A small servo sits in a box at the wrist of a robot arm. This piece closes the rear of the box. Datum: the box's rear edge, on which it rests, at the middle of the opening.

- The box's side walls run on past the rear edge, 48.2 mm apart. The box is 19.6 mm high there.
- Each side wall has a window at mid height, 6.5 mm high, from the datum to 2.2 mm behind it.
- The forearm's end swings past 3 mm behind the datum.
- The servo's flat lead, 3.6 × 1.2 mm, leaves at the bottom edge, 12 mm to the left of the middle, seen from behind. It is already in place when the box is closed.
- Pupils fit the piece by hand, and remove it with a small screwdriver at most.
- It carries no load; 5,000 a year.

With 3 mm of room and windows ready in the side walls, a 2 mm plate that snaps in is the simplest answer. It is moulded in ABS, 48.0 × 19.6 mm, with 0.1 mm of play at each side.

A barb at each end catches 0.4 mm in its window. A solid plate wouldn't give that much along its length, so slots free an angled spring arm behind each barb, 2.4 mm wide. The barbs slope at the front, and the cover goes in with a straight push. I estimate 12 N and 1.3% strain in the arms, both still to be tested.

An open notch 9 mm wide in the bottom edge lets the lead be laid in without threading its plug. A second way out through the middle of the plate wouldn't serve: the forearm's end passes 1 mm behind the plate, and the lead, 1.2 mm thick, would be pinched there. So the middle stays closed. The mould needs only two plates, with the parting stepped round the barbs.

CAD program (FreeCAD, mm):

```python
"""Wrist cover, drawn lying down: z = 0 rests on the box's rear edge, Z points to the rear and Y up. Closes the back of the wrist holder with a straight push of about 12 N: each barb stands on an angled spring arm, which gives 0.4 at 1.3% of strain."""

import math
import FreeCAD as App
import Part
from FreeCAD import Vector

WALL = 2
DRAFT = 0.5
ROOT_R = 0.5
DISC_D = 21
LINK_W = 20
TOP_FORK = 24.2
WRIST_L = 41
WRIST_BOX_X = 20.5
SNAP_W = 6.5
SNAP_BARB = 0.4
SPRING_T, SPRING_L, SPRING_GAP = 2.4, 3.5, 1.2
COVER_NOTCH, COVER_NOTCH_Y = (9, 6), -12


def lean(depth, angle=DRAFT):
    """How far a drafted face leans over that depth."""
    return depth * math.tan(math.radians(angle))


def rounded_rectangle(a, b, r, z):
    """Wire of a rectangle with half sides a and b and corner radius r, centred at height z."""
    x, y, up = a - r, b - r, Vector(0, 0, 1)
    return Part.Wire([
        Part.makeLine(Vector(a, -y, z), Vector(a, y, z)),
        Part.makeCircle(r, Vector(x, y, z), up, 0, 90),
        Part.makeLine(Vector(x, b, z), Vector(-x, b, z)),
        Part.makeCircle(r, Vector(-x, y, z), up, 90, 180),
        Part.makeLine(Vector(-a, y, z), Vector(-a, -y, z)),
        Part.makeCircle(r, Vector(-x, -y, z), up, 180, 270),
        Part.makeLine(Vector(-x, -b, z), Vector(x, -b, z)),
        Part.makeCircle(r, Vector(x, -y, z), up, 270, 360),
    ])


def prism(points, direction):
    """Solid from a closed outline of points, extruded along direction."""
    return Part.Face(Part.makePolygon(points + points[:1])).extrude(direction)


WRIST_IN = TOP_FORK - lean(WRIST_L - WALL - DISC_D / 2) - 0.02  # half the box's inside width at its front wall
WRIST_COVER_HALF = WRIST_IN + lean(WRIST_L - WRIST_BOX_X - WALL) - 0.1

half, top = WRIST_COVER_HALF, LINK_W / 2 - lean(WRIST_BOX_X)
inset = lean(WALL, 1)
cover = Part.makeLoft([
    rounded_rectangle(half, top, 0.5, 0),
    rounded_rectangle(half - inset, top - inset, 0.5 - inset, WALL),
], True, True)

# the notch for the servo's lead
notch = Part.makeBox(COVER_NOTCH[0], 2 * COVER_NOTCH[1], WALL,
                     Vector(COVER_NOTCH_Y - COVER_NOTCH[0] / 2, -LINK_W / 2 - COVER_NOTCH[1], 0))
notch = notch.makeFillet(1.5, [e for e in notch.Edges if abs(e.CenterOfMass.z - WALL / 2) < 0.01])

# they free the spring arms
x, y, tip, gap = half - SPRING_T, top - SPRING_T, 0.15 - SNAP_W / 2, SPRING_GAP
slot = prism([Vector(px, py, 0) for px, py in [
    (x - SPRING_L, y), (x - SPRING_L, y - gap), (x - gap, y - gap), (x - gap, tip - gap),
    (half + 1, tip - gap), (half + 1, tip), (x, tip), (x, y)]], Vector(0, 0, WALL))
slot = slot.makeFillet(ROOT_R, [e for e in slot.Edges
                                if abs(e.CenterOfMass.z - WALL / 2) < 0.01 and e.CenterOfMass.y > y - 0.01])
cover = cover.cut([notch, slot, slot.mirror(Vector(0, 0, 0), Vector(1, 0, 0))])

barb = prism([Vector(px, tip, pz) for px, pz in [
    (half - 1, 0), (half, 0), (half + 0.1 + SNAP_BARB, WALL - 0.7),
    (half + 0.1 + SNAP_BARB, WALL), (half - 1, WALL)]], Vector(0, SNAP_W - 0.3, 0))
cover = cover.fuse([barb, barb.mirror(Vector(0, 0, 0), Vector(1, 0, 0))]).removeSplitter()

result = cover
Part.show(result)
```
